Two sliding links in a switch are each driven by a pin that runs in a cam track. One pin design should serve both links; that makes 10,000 a year.

Each link is 2 mm thick, with a 4.5 mm hole that opens at the rear into a countersink 5.7 mm wide and 0.6 deep. Nothing may stand out of the rear face, where another part slides past.

The cam is 3 mm thick and its tracks are 6.2 mm wide. Measured from the link's front face, the cam begins at 0.2 mm for one link and at 2.3 mm for the other. A fixed plate stands 5.7 mm in front of the first link and 7.8 mm in front of the second.

Moving a carrier takes up to 84 N along the link. That is when its four contact blades, each pressed by a spring with 31 N, climb onto the fixed contacts over a 20° bevel; with friction of 0.25, or 14°, it takes 4 × 31 × tan(20° + 14°) = 84 N. The track is inclined by up to 33°, so the pin sees 84 / cos 33° = 100 N. It slides in the track at every changeover, with grease.

The length decides whether one pin can serve both links. At 5.3 mm it reaches through the full thickness of the farther cam position, 2.3 + 3 mm. On the other link it still stays 0.4 mm short of the fixed plate.

The body is 6 mm in diameter, which leaves 0.2 mm of play in the track. A 4.5 mm tail fills the link's hole and is riveted into the countersink, flush with the rear face. The shoulder between the two diameters seats the pin square on the link.

Cold heading forms this stepped shape quickly and without waste, which suits 10,000 a year. C10C heads well, and case-hardening gives the sliding surface its wear resistance; the tail is masked, so that it stays soft enough to rivet.

The tail at the link's face is the weakest section. The load acts up to 3.8 mm away: 100 × 3.8 / 8.9 = 43 MPa. A 0.4 mm chamfer at the free end leads the pin into the track.

The model, in OpenSCAD:

```openscad
// Follower pin.

$fn = 96;

pin_edge = 0.4;  // chamfer on turned and headed pieces
link_thick = 2;
follower_dia = 6;
follower_length = 5.3;
follower_tail = 4.5;
follower_flare = 0.6;

// A follower pin with its tail spread into a countersink at the bottom.
module pin() {
    rotate_extrude()
        polygon([
            [0, -link_thick],
            [follower_tail / 2 + follower_flare, -link_thick],
            [follower_tail / 2, -link_thick + follower_flare],
            [follower_tail / 2, 0],
            [follower_dia / 2, 0],
            [follower_dia / 2, follower_length - pin_edge],
            [follower_dia / 2 - pin_edge, follower_length],
            [0, follower_length]
        ]);
}

pin();
```
